- Holds five leads where they pass under a rover's right upper side rail, so that pulls from the moving suspension don't reach the boards.
- Leads, from rear to front: 5, 2.5, 2.5, 5 and 5 mm across. They cross square to the rail.
- Datum: the middle of the rail's underside. The rail is 20 x 20 mm; its inboard face has a 6 mm slot for M5 nuts, 10 mm above the datum.
- A cross rail butts against that inboard face from 24 to 4 mm behind the datum.
- A bearing block begins 26 mm ahead of the datum.
- The leads must go in sideways, with their plugs on.
- Hand loads only; damp and dusty. One a year.

With plugs on, the leads can't be threaded through holes. So the clamp is a block with five open grooves, and the rail's underside closes them. Each groove is 0.2 mm wider than its lead and 0.3 shallower, so the rail grips the lead lightly.

The block is 48 mm long and ends 2 mm short of the bearing block. At 8 mm thick it keeps 3.3 mm under the deepest grooves.

One M5 screw holds it, through a 5 mm tab that rises up the rail's inboard face. The tab is 11 mm wide and sits 2.5 mm ahead of the datum. There it clears the cross rail by 1 mm and passes between the second small groove and the next large one, so no lead runs into it.

It is printed solid in PLA on its outboard face. The grooves then stand upright and need no support; only the tab does.

The part in FreeCAD (millimetres):

```python
"""Right lead clamp."""

import FreeCAD as App
import Part
from FreeCAD import Vector

Y = Vector(0, 1, 0)
CLEAR = {2.2: 2.7, 2.9: 3.4, 3: 3.4, 4: 4.5, 5: 5.5, 8: 8.2}  # holes that screws pass
RAIL = 20
PLATE = 5
THICK_PLATE = 8  # the grooved block, from the rail's underside down
MOTOR_LEAD = 5
SERVO_LEAD = 2.5
CLAMP = 48
CLAMP_SQUEEZE = 0.3
CLAMP_TAB = 11
CLAMP_SCREW = 2.5
CLAMP_GROOVES = {"rear": (-18, MOTOR_LEAD), "rear servo": (-11.5, SERVO_LEAD), "front servo": (-6.5, SERVO_LEAD), "front": (12, MOTOR_LEAD), "middle": (19, MOTOR_LEAD)}


def block(x0, x1, y0, y1, z0, z1):
    return Part.makeBox(x1 - x0, y1 - y0, z1 - z0, Vector(x0, y0, z0))


def rod(start, way, d, length):
    return Part.makeCylinder(d / 2, length, start, way)


def make_left_lead_clamp():
    """The origin is under the middle of the rail; the tab is screwed to the rail's inner side."""
    inner = -RAIL / 2
    piece = block(-CLAMP / 2, CLAMP / 2, inner, RAIL / 2 - 2, -THICK_PLATE, 0)
    tab = block(CLAMP_SCREW - CLAMP_TAB / 2, CLAMP_SCREW + CLAMP_TAB / 2, inner - PLATE, inner, -THICK_PLATE, RAIL - 2)
    piece = piece.fuse(tab).removeSplitter()
    piece = piece.cut(rod(Vector(CLAMP_SCREW, inner, RAIL / 2), -Y, CLEAR[5], PLATE))
    for x, d in CLAMP_GROOVES.values():
        piece = piece.cut(block(x - d / 2 - 0.1, x + d / 2 + 0.1, -RAIL / 2, RAIL / 2, CLAMP_SQUEEZE - d, 0))
    return piece.removeSplitter()


left = make_left_lead_clamp()

result = left.mirror(Vector(0, 0, 0), Y)
Part.show(result)
```
